The part holds one magnetic switch beside the round barrel of an actuator and can be moved round it. Datum: x outward from the barrel's axis, z rearward from the flange behind which it stands.
- Barrel: radius 8.1 at the flange, 8.0 at its end, z = 10.9. An end cover of radius 8.3 starts at z = 13.2.
- Through the gap between them, an M2 screw at z = 12.05 draws in an inner block 3.6 wide, whose thread starts at x = 6.9. Screw 10 long, head 4 × 1.6.
- Switch: 2.4 to 3.2 thick radially, 12 long, inserted from the −y side.
- A clamp block, 3.3 × 3.3 × 5.4 with a 1.4 toe toward −y, presses it outward. It is drawn by an M2 × 5 screw at z = 3.1 and moves 0.8.
- Stay within radius 17 and z = 16.8.
- Show the switch's position at the rear.
- 20,000 a year.

It is a small body with openings on several sides and light loads, so I mould it in ABS and let slides form the side openings.

The switch's window is 3.4 wide and 13.2 long, open toward −y, so the switch goes in sideways and its lead is free. The clamp block slides into a pocket from the front, which has room for its toe to sink by 0.8.

The foot follows the barrel and the end cover. Two keys, 2 long, run in the 2.3 gap and flank the inner block with 0.15 of play, so it cannot turn as the screw is tightened.

That screw's head sinks into a 4.8 well at x = 14.4. At the front, the outside steps down to x = 14 as far as z = 5.7. The clamp screw's head then stays inside radius 17, with a 1.4 wall under it. A core-out toward the barrel thins the middle. An arrow 0.3 deep marks the rear face.

CAD program (OpenSCAD, mm):

```openscad
// Left holder. It is built as its mirror image, with the window toward +y, and mirrored at the end.

$fn = 96;
eps = 0.01;

BODY_R = 17;
MOULD_DRAFT = 0.6;
LEAD_IN = 0.3;
M2_CLEAR = 2.2;
FLANGE_T = 3.8;
BARREL_R = 8;
BARREL_END = 14.7;
TRACK_GAP = 2.3;
CAP_R = 8.3;
MARK_DEPTH = 0.3;
HOLDER_Z = 0.15;
HOLDER_END = 16.6;
HOLDER_STEP_Z = 5.7;
CROWN_BLEND = 0.5;
FOOT_X = 7;
FOOT_W = 6;
SHOULDER_X = 14;
SHOULDER_W = 10.2;
CROWN_W = 8.6;
WINDOW_X = [9.2, 12.6];
WINDOW_Z = [2.3, 15.5];
WINDOW_FLOOR = 1.7;
HOLDER_SCREW_Z = BARREL_END + TRACK_GAP / 2 - FLANGE_T;
HOLDER_WELL_D = 4.8;
HOLDER_WELL_X = 14.4;
CLAMP_SCREW_Z = 3.1;
ARROW_TIP = 11.1;
ARROW_BASE = 14.9;
ARROW_W = 3;
HOLDER_CORE_Y = [-2, 0.6];
HOLDER_CORE_Z = [7.1, 9.9];
HOLDER_CORE_X = 13.1;
HOLDER_CORE_R = 0.6;
BLOCK_PLAY = 0.15;  // round the sawn holding blocks
INNER_BLOCK_W = 3.6;
// two keys of the holder run in the gap and flank the inner block
KEY_X = 6;
KEY_ANGLE = 23;
KEY_L = 2;
OUTER_BLOCK_W = 3.3;
OUTER_BLOCK_H = 3.3;
OUTER_BLOCK_L = 5.4;
// bears on 1.35 x 3.5 of a switch that is 2.4 to 3.2 thick
TOE_W = 1.4;
TOE_H = 0.9;
TOE_TIP = 0.5;
TOE_TRAVEL = 0.8;

// How far a face that leans by the angle moves over the height.
function slope(height, angle) = height * tan(angle);

// The barrel's outside at this height from the flange's front face, which lies FLANGE_T before the holder's z = 0.
function barrel_radius(z) = BARREL_R + slope(BARREL_END - z, MOULD_DRAFT);

// The crown's arc and its two flanks, which run on to x = 0.
module crown_outline() {
    crown_angle = asin(CROWN_W / 2 / BODY_R);
    crown_x = BODY_R * cos(crown_angle);
    rear_y = SHOULDER_W / 2 + SHOULDER_X * (SHOULDER_W - CROWN_W) / 2 / (crown_x - SHOULDER_X);
    steps = 12;
    polygon(concat(
        [[0, rear_y], [0, -rear_y]],
        [for (i = [-steps:steps]) BODY_R * [cos(crown_angle * i / steps), sin(crown_angle * i / steps)]]
    ));
}

// The crown with its rounded front edge.
module crown() {
    hull()
        for (a = [0:5:90])
            linear_extrude(HOLDER_END - CROWN_BLEND * (1 - sin(a)))
                offset(delta = -CROWN_BLEND * (1 - cos(a)))
                    crown_outline();
}

// The flanks that widen from the foot to the shoulder.
module foot() {
    end_x = BODY_R + 1;
    end_y = FOOT_W / 2 + (end_x - FOOT_X) * (SHOULDER_W - FOOT_W) / 2 / (SHOULDER_X - FOOT_X);
    translate([0, 0, -1])
        linear_extrude(HOLDER_END + 2)
            polygon([[FOOT_X, -FOOT_W / 2], [end_x, -end_y], [end_x, end_y], [FOOT_X, FOOT_W / 2]]);
}

module side_profile() {
    rotate([90, 0, 0])
        linear_extrude(2 * BODY_R, center = true)
            polygon([
                [0, HOLDER_Z + slope(SHOULDER_X, MOULD_DRAFT)], [SHOULDER_X, HOLDER_Z],
                [SHOULDER_X, HOLDER_STEP_Z], [BODY_R + 1, HOLDER_STEP_Z + 0.2],
                [BODY_R + 1, HOLDER_END + 1], [0, HOLDER_END + 1]
            ]);
}

// The room for the barrel and the cap.
module seat() {
    barrel_end = BARREL_END - FLANGE_T;
    skirt = BARREL_END + TRACK_GAP - FLANGE_T;
    rotate_extrude()
        polygon([
            [0, 0], [barrel_radius(FLANGE_T), 0], [BARREL_R, barrel_end], [CAP_R, skirt - 0.3],
            [CAP_R, HOLDER_END + eps], [0, HOLDER_END + eps]
        ]);
}

module keys() {
    key_y = (INNER_BLOCK_W + BLOCK_PLAY) / 2;
    translate([0, 0, HOLDER_SCREW_Z])
        linear_extrude(KEY_L, center = true)
            for (m = [0, 1])
                mirror([0, m])
                    polygon([
                        [KEY_X, key_y + LEAD_IN], [KEY_X + LEAD_IN, key_y], [CAP_R, key_y], [CAP_R, FOOT_W / 2],
                        [FOOT_X, slope(FOOT_X, KEY_ANGLE)], [KEY_X, slope(KEY_X, KEY_ANGLE)]
                    ]);
}

// The pocket that takes the switch, open toward +y.
module holder_window() {
    translate([WINDOW_X[0], WINDOW_FLOOR, WINDOW_Z[0]])
        cube([WINDOW_X[1] - WINDOW_X[0], 2 * BODY_R, WINDOW_Z[1] - WINDOW_Z[0]]);
}

// The outer holding block slides in here from the front, with room for its toe to sink into the window's sill.
module holder_block_pocket() {
    side = (OUTER_BLOCK_W + BLOCK_PLAY) / 2;
    toe = side + TOE_W;
    high = WINDOW_X[1] - OUTER_BLOCK_H + TOE_H + BLOCK_PLAY;
    low = high - TOE_TRAVEL - 2 * BLOCK_PLAY;
    translate([0, 0, CLAMP_SCREW_Z + OUTER_BLOCK_L / 2 + BLOCK_PLAY - 2 * BODY_R])
        linear_extrude(2 * BODY_R)
            polygon([
                [WINDOW_X[1], -side], [WINDOW_X[1], side], [high, side], [high, toe],
                [low - TOE_TIP, toe], [low - TOE_H, side], [FOOT_X, side], [FOOT_X, -side]
            ]);
}

// A core-out that opens toward the barrel.
module holder_core_out() {
    length = HOLDER_CORE_X - FOOT_X;
    hull()
        for (y = [HOLDER_CORE_Y[0] + HOLDER_CORE_R, HOLDER_CORE_Y[1] - HOLDER_CORE_R],
             z = [HOLDER_CORE_Z[0] + HOLDER_CORE_R, HOLDER_CORE_Z[1] - HOLDER_CORE_R])
            translate([FOOT_X, y, z])
                rotate([0, 90, 0])
                    cylinder(h = length, r1 = HOLDER_CORE_R, r2 = HOLDER_CORE_R - slope(length, MOULD_DRAFT));
}

module screw_holes() {
    for (z = [CLAMP_SCREW_Z, HOLDER_SCREW_Z])
        translate([0, 0, z])
            rotate([0, 90, 0])
                cylinder(h = 2 * BODY_R, d = M2_CLEAR);
    translate([HOLDER_WELL_X, 0, HOLDER_SCREW_Z])
        rotate([0, 90, 0])
            cylinder(h = 3, r1 = HOLDER_WELL_D / 2 - 0.1, r2 = HOLDER_WELL_D / 2);
}

module arrow() {
    translate([0, 0, HOLDER_END - MARK_DEPTH])
        linear_extrude(MARK_DEPTH + eps)
            polygon([[ARROW_TIP, 0], [ARROW_BASE, -ARROW_W / 2], [ARROW_BASE, ARROW_W / 2]]);
}

module right_holder() {
    difference() {
        union() {
            difference() {
                intersection() {
                    crown();
                    foot();
                    side_profile();
                }
                seat();
            }
            keys();
        }
        holder_window();
        holder_block_pocket();
        holder_core_out();
        screw_holes();
        arrow();
    }
}

mirror([0, 1, 0])
    right_holder();
```
